The frame is the centre of a palm-sized quadcopter; everything hangs on it. Datum: its underside (z 0) at the craft's centre, nose toward −y, mm.

- Four arms, 3.5 wide × 5 high, axes at z 3.5 and 45° to the nose; roots at radius 13, free beyond 21.
- An arm may be pushed 8 N up or down at radius 73.
- Circuit board on four grommets at (±11.5, ±11.5), bore 3.2, spanning z 7 to 10.3. There, 1.4 screws from above thread into the arms. The board carries no load.
- Cell below: 25 wide, top at z −0.6, nose at y −15 with 1.1 edge radius; swells 0.3.
- Cell cage: 1.2 screws from below at (±15.6, ±10.6); fences 26.65 apart.
- Canopy: rear wall 26.5 out, slot narrowing to 1.6 at its top, z 3.2; must fit one way only.
- Two 1.3 supply leads descend at x 19 and 20.4, y 5.1; pulls must not reach the board.
- 100,000 a year.

The arm load settles the shape. 8 N at radius 73 puts about 490 N mm into the frame at the inner end of a socket. Two crossed ribs, 0.9 thick and 7 deep, carry it straight to the opposite arm. One rib alone would see about 75 MPa there and nearly 90 MPa near the middle, so the material is 30% glass-filled nylon.

It is injection moulded, with four slides coring the arm sockets. Each socket is 8 deep, 0.2 larger than the arm, and has eight crush ribs to remove the play.

Around the ribs runs a tray with 0.8 walls, 26.3 square, which fits between the cage's fences. Posts on the sockets pass through the grommets, so the screws tighten on plastic and the board floats.

Below, two runners leave the cell 0.3 to swell, and a rounded stop 20 wide cups its nose. A 1 mm tail enters the canopy's slot and blocks any other position. A cleat with a 1.2 slot pinches the 1.3 leads.

The model, in build123d:

```python
"""Frame. Drawn with its sockets on the x and y axes; the craft's own axes lie at 45 degrees to them, with the nose midway between -x and -y.
Heights here are above the floor: the frame's underside, z 0 in the datum, lies at z 24.
Two crossed ribs, as deep as the sockets, carry each arm's bending to the opposite arm and keep the tray from twisting; the tray's walls take a knock from the side."""

import math
from build123d import *

DRAFT = 1
FINE_DRAFT = 0.6
LEAD_IN = 0.3
SEAT_PLAY, CRUSH_RIB_D, CRUSH = 0.2, 0.5, 0.03  # a moulded seat clears its piece and holds it on crush ribs, each pressed in so far
SUPPLY_WIRE = 1.3
ARMS = {"front left": 225, "front right": 315, "rear right": 45, "rear left": 135}
CLEAR_D = 1.5
CASE_PILOT_D = 0.95
BOOM_W, BOOM_H, BOOM_CORNER = 3.5, 5, 0.4
BOOM_Z = 27.5
BOOM_ROOT_R = 13
CELL_T = 7.5
CELL_FRONT = -15
CELL_SWELL = 0.3
CELL_NOSE_R = 1.1
CELL_Z = 15.9
FRAME_WALL, TRAY_W, TRAY_H, DECK_HOLE_W, CROSS_T = 0.8, 26.3, 4.5, 20, 0.9
FRAME_SOCKET_R, FRAME_SOCKET_WALL = 21, 1
STOP_W, STOP_DROP, RUNNER_X, RUNNER_L = 20, 1.7, 10.4, 26
TAIL_T, TAIL_END, TAIL_END_H = 1, 27.3, 2.2
CLEAT_X, CLEAT_Y, CLEAT_W, CLEAT_T, CLEAT_PINCH = 19, 5.1, 3.4, 1.2, 0.1
CAGE_SCREW_X, CAGE_SCREW_Y, CAGE_BOSS_D, CAGE_BOSS_H = 15.6, 10.6, 2.8, 3.2
DECK_Z, FRAME_TOP, FRAME_TURN = BOOM_Z - BOOM_H / 2 - FRAME_SOCKET_WALL, BOOM_Z + BOOM_H / 2 + FRAME_SOCKET_WALL, 45
BOARD_T = 0.6
BOARD_HOLE_AT = 11.5
PAD_BORE = 3.2
PAD_UNDER = 1.8
PAD_OVER = 0.9
BOARD_Z = FRAME_TOP + PAD_UNDER
BOARD_TOP = BOARD_Z + BOARD_T
POST_TOP = BOARD_TOP + PAD_OVER
BOARD_SCREW_R = BOARD_HOLE_AT * math.sqrt(2)


def boom_seat(mouth, floor):
    """The room for a boom between two places along x: a lead-in at the mouth, and two crush ribs on each wall."""
    way, lean = math.copysign(1, floor - mouth), math.tan(math.radians(FINE_DRAFT))
    opening, stand = 2 * abs(floor - mouth) * lean, CRUSH_RIB_D / 2 - CRUSH
    ribs = [(BOOM_W / 2 - BOOM_CORNER - 0.2, z * (BOOM_H / 2 + stand)) for z in (1, -1)]
    ribs += [(BOOM_W / 2 - (z + BOOM_H / 2) * lean + stand, z) for z in (BOOM_H / 4, -BOOM_H / 4)]
    with BuildPart() as seat:
        for x, more in ((mouth, LEAD_IN + opening), (mouth + way * LEAD_IN, opening), (floor, 0)):
            with BuildSketch(Plane.YZ.offset(x)):
                with Locations((0, BOOM_Z)):
                    Rectangle(BOOM_W + SEAT_PLAY + more, BOOM_H + SEAT_PLAY + more)
        loft(ruled=True)
        with BuildSketch(Plane.YZ.offset(floor)):
            with Locations(*[(side * y, BOOM_Z + z) for y, z in ribs for side in (1, -1)]):
                Circle(CRUSH_RIB_D / 2)
        extrude(amount=mouth + 2 * way * LEAD_IN - floor, mode=Mode.SUBTRACT)
    return seat.part


def frame_tail():
    """A blade behind the tray that keys the canopy, in the craft's axes."""
    root = TRAY_W / 2 - FRAME_WALL / 2
    with BuildPart() as tail:
        with BuildSketch(Plane.XY.offset(DECK_Z)):
            with Locations((0, root)):
                Rectangle(TAIL_T, TAIL_END - root, align=(Align.CENTER, Align.MIN))
        extrude(amount=FRAME_TOP - DECK_Z, taper=FINE_DRAFT)
        with BuildSketch(Plane.YZ):
            Polygon((root + FRAME_WALL, FRAME_TOP), (TAIL_END, DECK_Z + TAIL_END_H), (TAIL_END, FRAME_TOP), align=None)
        extrude(amount=TAIL_T, both=True, mode=Mode.SUBTRACT)
    return tail.part


cell_top, craft, side_view = CELL_Z + CELL_T, Plane.XY.rotated((0, 0, -FRAME_TURN)), Plane.YZ.rotated((0, 0, -FRAME_TURN))
with BuildPart() as frame:
    with BuildSketch(craft.offset(DECK_Z)):  # tray
        Rectangle(TRAY_W, TRAY_W)
    extrude(amount=FRAME_TOP - DECK_Z, taper=FINE_DRAFT)
    with BuildSketch(craft.offset(FRAME_TOP)):
        Rectangle(TRAY_W - 2 * FRAME_WALL - 0.15, TRAY_W - 2 * FRAME_WALL - 0.15)
    extrude(amount=DECK_Z + FRAME_WALL - FRAME_TOP, taper=FINE_DRAFT, mode=Mode.SUBTRACT)
    with BuildSketch(craft.offset(DECK_Z + TRAY_H)):  # the front and side walls are lower than the rear one, which carries the tail
        with Locations((0, -2 * FRAME_WALL)):
            Rectangle(TRAY_W + FRAME_WALL, TRAY_W)
    extrude(amount=FRAME_TOP - DECK_Z - TRAY_H, mode=Mode.SUBTRACT)
    with BuildSketch(craft.offset(DECK_Z)):
        Rectangle(DECK_HOLE_W, DECK_HOLE_W)
        Circle(BOOM_ROOT_R - 2 * FRAME_WALL, mode=Mode.INTERSECT)
    extrude(amount=FRAME_WALL, mode=Mode.SUBTRACT)
    with BuildSketch(Plane.XY.offset(DECK_Z)):  # crossed ribs
        with PolarLocations(0, 2, angular_range=180):
            Rectangle(2 * BOOM_ROOT_R - FRAME_WALL, CROSS_T)
    extrude(amount=FRAME_TOP - DECK_Z, taper=FINE_DRAFT)
    with BuildSketch(Plane.XY.offset(DECK_Z)):  # boom sockets
        with PolarLocations(FRAME_SOCKET_R, len(ARMS)):
            Rectangle(FRAME_SOCKET_R - BOOM_ROOT_R + FRAME_WALL + 0.1, BOOM_W + 2 * FRAME_SOCKET_WALL + 0.1, align=(Align.MAX, Align.CENTER))
    extrude(amount=FRAME_TOP - DECK_Z, taper=FINE_DRAFT)
    with BuildSketch(Plane.XY.offset(FRAME_TOP)):  # posts for the board's grommets; the screws tighten on them, not on the board
        with PolarLocations(BOARD_SCREW_R, len(ARMS)):
            Circle(PAD_BORE / 2)
    extrude(amount=POST_TOP - FRAME_TOP, taper=FINE_DRAFT)
    with BuildSketch(Plane.XY.offset(BOOM_Z)):
        with PolarLocations(BOARD_SCREW_R, len(ARMS)):
            Circle(CLEAR_D / 2)
    extrude(amount=POST_TOP - BOOM_Z, mode=Mode.SUBTRACT)
    with BuildSketch(craft.offset(DECK_Z)):  # bosses for the cage's screws
        with GridLocations(2 * CAGE_SCREW_X, 2 * CAGE_SCREW_Y, 2, 2):
            Circle(CAGE_BOSS_D / 2)
    extrude(amount=CAGE_BOSS_H, taper=FINE_DRAFT)
    with BuildSketch(craft.offset(DECK_Z)):
        with GridLocations(2 * CAGE_SCREW_X, 2 * CAGE_SCREW_Y, 2, 2):
            Circle(CASE_PILOT_D / 2)
    extrude(amount=CAGE_BOSS_H, mode=Mode.SUBTRACT)
    with PolarLocations(0, len(ARMS)):
        add(boom_seat(FRAME_SOCKET_R, BOOM_ROOT_R), mode=Mode.SUBTRACT)
    with BuildSketch(craft.offset(DECK_Z)):  # runners hold the cell down from nose to tail
        with Locations((RUNNER_X, 0), (-RUNNER_X, 0)):
            SlotOverall(RUNNER_L, FRAME_WALL - 0.1, rotation=90)
    extrude(amount=cell_top + CELL_SWELL - DECK_Z, taper=3 * DRAFT)
    with BuildSketch(side_view):  # a wide stop cups the upper edge of the cell's nose
        front, root, drop, roof = CELL_FRONT - FRAME_WALL, FRAME_WALL / 2 - TRAY_W / 2, cell_top - STOP_DROP, cell_top + CELL_SWELL
        Polygon((root, roof), (root, DECK_Z + FRAME_WALL), (front, DECK_Z + FRAME_WALL / 2), (front, drop), (CELL_FRONT, drop), (CELL_FRONT, roof), align=None)
        fillet(vertices().sort_by_distance((CELL_FRONT, roof))[0], CELL_NOSE_R + CELL_SWELL)
        fillet(vertices().group_by(Axis.Y)[0], FRAME_WALL / 3)
    extrude(amount=STOP_W / 2, both=True)
    with BuildSketch(craft.offset(DECK_Z)):  # a cleat pinches the supply leads, so that a pull on the plug doesn't reach the board
        with Locations((TRAY_W / 2 - FRAME_WALL / 2, CLEAT_Y)):
            Rectangle(CLEAT_X + 2 * SUPPLY_WIRE - TRAY_W / 2 + FRAME_WALL / 2, CLEAT_W, align=(Align.MIN, Align.CENTER))
        with Locations((CLEAT_X + 1.5 * SUPPLY_WIRE, CLEAT_Y)):
            SlotOverall(4 * SUPPLY_WIRE, SUPPLY_WIRE - CLEAT_PINCH, mode=Mode.SUBTRACT)
        fillet(vertices().group_by(Axis.X)[-1], LEAD_IN + 0.1)
    extrude(amount=CLEAT_T)
    add(frame_tail(), rotation=(0, 0, -FRAME_TURN))

result = frame.part
```
